Four battery docks hang side by side on this cross wall, which also props the roof of a robot's electrics box. Taking the base plate's top as z 0, the wall's battery side as x 0 and the robot's centre as y 0, the box's inner faces lie at y 254 and -251.8 and its roof at z 127, with 2 mm bend radii; lips along the box's lower edges reach in to y ±242 and up to z 4. Docks sit at y ±63 and ±189, each with an M4 thread 32 to its -y side at z 30, one 32 to its +y side at z 92, and a 16 mm plug at z 100; the base plate has M8 threads at x -20, y 0 and ±100. Each pack weighs 4.2 kg with its centre 138 mm in front, and up to 1.1 kN presses on the roof; 50 a year.

S235 sheet, 3 mm thick, is laser cut and folded once, then welded into the box. One fold gives both the wall and a 34 mm foot, which points away from the batteries, so its three M8 screws stay clear of the docks.

Strength is no problem. Across the plug holes the roof load gives 1,100 N / (425 x 3 mm) = 0.9 MPa, and a pack pulls with 41 N x 0.138 m = 5.7 N m, spread over two screws 62 mm apart in height.

The outline leaves 0.2 mm a side for the weld. The top corners are cut off by 3 mm to clear the roof's bends, and the lowest 7.5 mm is narrowed to y ±241.5 to pass between the lips. Each dock gets two 4.8 mm holes and a 20 mm hole, which leaves 2 mm round its plug. The foot's holes are 9 mm.

The part in build123d (millimetres):

```python
"""Dock wall. Its battery side, x 0 in the brief, lies at x 144 here; y and z are as in the brief."""

from build123d import *

THIN = 1
SKIN = 1.5
SHEET = 2
FRAME = 3
BEND_R = {THIN: 1, SKIN: 1.5, SHEET: 2, FRAME: 4}  # inside bend radius for each thickness
CLEAR = {3: 3.4, 4: 4.8, 5: 5.8, 6: 7, 8: 9}  # clearance holes, ISO 273; coarse from M4 to M6, for folded and welded work
LEAD_IN = 0.5
WELD_GAP = 0.2
BOX_Y = 256
BOX_H = 129
COVER_PLAY = 0.2
NEAR_Y, BOX_LIP_Y = BOX_Y - SHEET - COVER_PLAY, 242  # the near wall lies behind its cover; both walls end in a lip
DOCK_WALL_X, WALL_FOOT, WALL_SCREW_IN, WALL_SCREW_Y = 144, 34, 20, (-100, 0, 100)
PACK_UPPER_Y = (-189, -63, 63, 189)
DOCK_SCREWS, DOCK_PLUG_Z, DOCK_PLUG_D = [(-32, 30), (32, 92)], 100, 16
UP = (0, 0, 1)
BACK = (-1, 0, 0)
FRONT = Plane.XZ  # sketches in x and z; extrusions run to -y
SIGNS = (1, -1)


def at(x, y, z, way=UP, x_dir=None):
    """A place whose z axis looks along way: for a screw, the way that its head faces."""
    return Location(Plane((x, y, z), x_dir=x_dir, z_dir=way))


def spread(copies, places):
    return [copy * place for copy in copies for place in places]


def holes(places, d, reach=8):
    """Holes that run this far to both sides of each place."""
    with Locations(*places):
        Cylinder(d / 2, 2 * reach, mode=Mode.SUBTRACT)


def inset(points, t):
    """The line that runs t to the left of a line."""
    points = [Vector(p) for p in points]
    left = [Vector(a.Y - b.Y, b.X - a.X).normalized() for a, b in zip(points, points[1:])]
    moved = [p + (a + b) * (t / (1 + a.dot(b))) for p, a, b in zip(points, left[:1] + left, left + left[-1:])]
    return [(p.X, p.Y) for p in moved]


def bent(points, t):
    """Section of a folded sheet: the points run along one face, and the metal lies to their left."""
    back = inset(points, t)
    with BuildSketch() as section:
        Polygon(*points, *back[::-1], align=None)
        for k in range(1, len(points) - 1):
            a, b, c = (Vector(p) for p in points[k - 1:k + 2])
            inner, outer = (back[k], points[k]) if (b - a).cross(c - b).Z > 0 else (points[k], back[k])
            for corner, radius in ((inner, BEND_R[t]), (outer, BEND_R[t] + t)):
                fillet(section.vertices().sort_by_distance((*corner, 0))[0], radius)
    return section.sketch


def fold(plane, points, t, half):
    """A folded sheet that runs half to each side of the plane of its section."""
    extrude(plane * bent(points, t), amount=half, both=True)


UPPER_DOCKS = [Pos(DOCK_WALL_X, y, 0) for y in PACK_UPPER_Y]
DOCK_BOLTS = [at(-FRAME, y, z, BACK) for y, z in DOCK_SCREWS]
DOCK_PLUG = at(0, 0, DOCK_PLUG_Z, BACK)
DOCK_WALL_SCREWS = [at(DOCK_WALL_X - WALL_SCREW_IN, y, FRAME) for y in WALL_SCREW_Y]


def box_wall(x, way):
    """A cross wall whose outer face lies at x; its foot points along way."""
    top, lip, bend = BOX_H - SHEET, BOX_LIP_Y - LEAD_IN, BEND_R[FRAME] + FRAME + LEAD_IN
    far, near = (y - SHEET - WELD_GAP for y in (BOX_Y, NEAR_Y))
    fold(FRONT.offset((near - far) / 2), [(x, top), (x, 0), (x + way * WALL_FOOT, 0)][::way], FRAME, (near + far) / 2)
    with BuildSketch(Plane.YZ.offset(x)) as corners:  # for the box's bends and lips
        for s, half in zip(SIGNS, (far, near)):
            Polygon((s * half, top), (s * (half - FRAME), top), (s * half, top - FRAME), align=None)
            Polygon((s * half, 0), (s * half, bend), (s * lip, bend), (s * lip, 0), align=None)
    extrude(corners.sketch, amount=WALL_FOOT, both=True, mode=Mode.SUBTRACT)


with BuildPart() as wall:
    box_wall(DOCK_WALL_X, -1)
    holes(DOCK_WALL_SCREWS, CLEAR[8])
    holes(spread(UPPER_DOCKS, DOCK_BOLTS), CLEAR[4])
    holes(spread(UPPER_DOCKS, [DOCK_PLUG]), DOCK_PLUG_D + 4)

result = wall.part
```
